- Job: the top of a survey drone's pod, in one with the upper side of both wing roots.
- Datum: x from the centre line, y aft from the wing's leading edge, z up from the wing's chord plane.
- Wings join at x = ±375: chord 315 mm, upper side 35.3 mm high.
- The nose joins at y = −350 and is 44 mm high; the engine cowl joins at y = 525.
- Lower shells meet it at z = 0. Frames and a ledge support it from below.
- Flush lids cover y = −322 to 292; they are 184 mm wide in front and 168 behind. A fuel tank 146 mm wide lifts out there.
- An antenna of 52 x 44 mm sits at y = −325, with two M3 screws at x = ±16 and a central cable.
- Engine air enters through 110 x 56 mm at y = 482.
- Load: about 1 kPa of suction. Outdoors, up to 40 °C.
- 100 a year.

The outside is a broad double curve that must run smoothly from pod to wing, and only 100 are needed a year. I form it from polycarbonate sheet in one hollow tool, which gives the outer face its shape. The part is open below and has no undercut, so it leaves the tool straight.

The wall is 1.8 mm. Frames and ledge hold it from below, so the suction doesn't have to be carried across the whole width.

One routed opening serves both lids, 0.5 mm larger than they are. It is 185 mm wide in front and 169 mm behind, so the 146 mm tank passes. At its front I leave a tongue, 59 mm wide and reaching 22 mm into the opening, so that the antenna has deck under it. An 8 mm hole takes its cable and two of 3.4 mm its screws.

The air opening has 12 mm corners, which a router cuts in one pass. Paint finishes the outside.

The part in CadQuery (millimetres):

```python
"""Deck. Here the wing's chord plane lies at z = 510, not at z = 0; x and y run from the datum above."""

import cadquery as cq
from math import cos, pi, sqrt

SEAM = 0.09  # each shell stops this short of a parting plane
LIP = 0.6  # half the thickness of a trailing edge
CHORD_Z = 510
ROOT_X = 375
UPPER = (0.112, 0.33, 1.1, 0.55)
SEAM_Y = -350
COWL_Y = 525
DECK_Z = 554
POD_WALL = 1.8
DECK = [(0, -580, 720, 44, 200, 170), (30, -580, 720, 44, 200, 170), (62, -560, 705, 44, 205, 175), (92, -490, 645, 44, 210, 200),
        (115, -425, 565, 44, 218, 240), (133, -352, 515, 43.5, 230, 290), (165, -215, 470, 42, 230, 330), (220, -122, 415, 39.5, 200, 310),
        (295, -48, 358, 37, 145, 255), (375, 0, 315, 35.3, 104, 211), (390, 5, 309, 35, 101, 205)]
COVER_Y, COVER_HALF, WINDOW_Y, WINDOW_HALF = (-322, 95), (92, 86), 292, 84
PUCK_Y, PUCK_W, PUCK_L = -325, 52, 44
AIR_HOLE = (482, 110, 56)  # under the dorsal scoop: middle, width, length


def fair(rows, at):
    """The row at any station, on smooth curves that pass through the given rows and never overshoot them."""
    rates = [[(v - u) / (b[0] - a[0]) for u, v in zip(a, b)] for a, b in zip(rows, rows[1:])]
    slopes = [rates[0], *([2 * p * q / (p + q) if p * q > 0 else 0 for p, q in zip(a, b)] for a, b in zip(rates, rates[1:])), rates[-1]]
    k = max(i for i in range(len(rows) - 1) if i == 0 or rows[i][0] <= at)
    h = rows[k + 1][0] - rows[k][0]
    t = (at - rows[k][0]) / h
    return [(1 + 2 * t) * (1 - t) ** 2 * a + t * (1 - t) ** 2 * h * p + t * t * (3 - 2 * t) * b + t * t * (t - 1) * h * q
            for a, b, p, q in zip(rows[k], rows[k + 1], slopes[k], slopes[k + 1])][1:]


def rise(s, chord, height, nose, tail, full, straight):
    """Height of half an aerofoil at s behind its leading edge: a round nose, a crest, and a straight run to the lip."""
    if s < nose:
        u = sqrt(max(s, 0) / nose)
        return (height + LIP) * (full * u + (3 - 2 * full) * u**2 + (full - 2) * u**3) - LIP
    t = max(1 - (chord - s) / tail, 0)
    return LIP + (height - LIP) * (1 - t * t / (straight * (2 - straight)) if t < straight else 2 * (1 - t) / (2 - straight))


def half_foil(x, le, chord, shape, side, count=28):
    """Points of one side of a section; shape is (height, nose length, tail length, fullness, straight)."""
    runs = [chord * (1 - cos(pi / 2 * k / count)) for k in range(count + 1)]
    return [cq.Vector(x, le + s, side * rise(s, chord, *shape)) for s in runs]


def inset(grid, depth, toward):
    """The same net of points, moved square to its surface; toward tells the inner side at the net's middle. Its end rows stay flat."""
    def normal(i, j):
        along = grid[min(i + 1, len(grid) - 1)][j] - grid[max(i - 1, 0)][j]
        return along.cross(grid[i][min(j + 1, len(grid[0]) - 1)] - grid[i][max(j - 1, 0)]).normalized()
    if normal(len(grid) // 2, len(grid[0]) // 2).dot(cq.Vector(toward)) < 0:
        depth = -depth
    moved = [[p + normal(i, j) * depth for j, p in enumerate(row)] for i, row in enumerate(grid)]
    for i in (0, -1):
        moved[i] = [cq.Vector(grid[i][0].x, p.y, p.z) for p in moved[i]]
    return moved


def curve(points):
    return cq.Edge.makeSpline(points, parameters=list(range(len(points))))


def hull(grid, lid):
    """The solid lofted through a net's rows, each closed by two legs to the height lid."""
    wires = []
    for row in grid:
        corners = [row[-1], *(cq.Vector(p.x, p.y, lid) for p in (row[-1], row[0])), row[0]]
        wires.append(cq.Wire.assembleEdges([curve(row), *(cq.Edge.makeLine(a, b) for a, b in zip(corners, corners[1:]))]))
    return cq.Solid.makeLoft(wires)


def block(x0, x1, y0, y1, z0, z1):
    return cq.Workplane(origin=(x0, y0, z0)).box(x1 - x0, y1 - y0, z1 - z0, centered=False)


def paced(row_at, start, end, count):
    """count + 1 rows from start to end, so spaced that each differs as much from the last: a loft through uneven sections bulges."""
    places = [start + (end - start) * k / 120 for k in range(121)]
    rows = [row_at(s) for s in places]
    run = [0]
    for a, b in zip(rows, rows[1:]):
        run.append(run[-1] + sqrt(sum((q - p).Length ** 2 for p, q in zip(a, b))))
    table = list(zip(run, places))
    return [row_at(fair(table, run[-1] * k / count)[0]) for k in range(count + 1)]


def deck_row(x):
    le, te, height, nose, tail = fair(DECK, abs(x))
    return [p + cq.Vector(0, 0, CHORD_Z) for p in half_foil(x, le, te - le, (height, nose, tail, *UPPER[2:]), 1, 36)]


def deck_net():
    left = paced(deck_row, 0, DECK[-1][0], 26)
    return [[cq.Vector(-p.x, p.y, p.z) for p in row] for row in left[:0:-1]] + left


def deck_body(depth=0):
    """All above the chord plane between the wing seams."""
    net = deck_net()
    return cq.Workplane(obj=hull(inset(net, depth, (0, 0, -1)) if depth else net, CHORD_Z - 6 - depth))


def rounded_block(y, width, length, radius):
    return (cq.Workplane(origin=(0, y, DECK_Z - 20))
            .rect(width, length).extrude(30)
            .edges("|Z").fillet(radius))


def cover_opening(grow=0.0):
    """The centre cover; its front edge passes round the antenna."""
    (front, rear), (wide, narrow) = COVER_Y, COVER_HALF
    return (cq.Workplane(origin=(0, 0, DECK_Z - 20))
            .polyline([(-wide - grow, front - grow), (wide + grow, front - grow),
                       (narrow + grow, rear + grow), (-narrow - grow, rear + grow)])
            .close().extrude(30)
            .edges("|Z and <Y").fillet(10 + grow)
            .cut(rounded_block(PUCK_Y, PUCK_W + 8 - 2 * grow, PUCK_L + 6 - 2 * grow, 8 - grow))
            .edges("|Z").filter(lambda e: abs(e.Center().x) < PUCK_W and e.Center().y < front + 1)
            .fillet(3 + grow))


def window_opening(grow=0.0):
    return (cq.Workplane(origin=(0, 0, DECK_Z - 20))
            .polyline([(-COVER_HALF[1] - grow, COVER_Y[1] + 0.5 - 2 * grow), (COVER_HALF[1] + grow, COVER_Y[1] + 0.5 - 2 * grow),
                       (WINDOW_HALF + grow, WINDOW_Y + grow), (-WINDOW_HALF - grow, WINDOW_Y + grow)])
            .close().extrude(30)
            .edges("|Z and >Y").fillet(6 + grow))


PUCK_HOLES = [((0, PUCK_Y), 8), ((-16, PUCK_Y), 3.4), ((16, PUCK_Y), 3.4)]
CENTRE_BOX = (-ROOT_X, ROOT_X, SEAM_Y + SEAM, COWL_Y)

deck = (
    deck_body()
    .intersect(block(*CENTRE_BOX, CHORD_Z + SEAM, 600))
    .cut(deck_body(POD_WALL))
    .cut(cover_opening(0.5).union(window_opening(0.5)))
    .cut(rounded_block(*AIR_HOLE, 12))
)
for (x, y), d in PUCK_HOLES:
    deck = deck.cut(cq.Workplane(origin=(x, y, DECK_Z - 10)).circle(d / 2).extrude(15))

result = deck
```
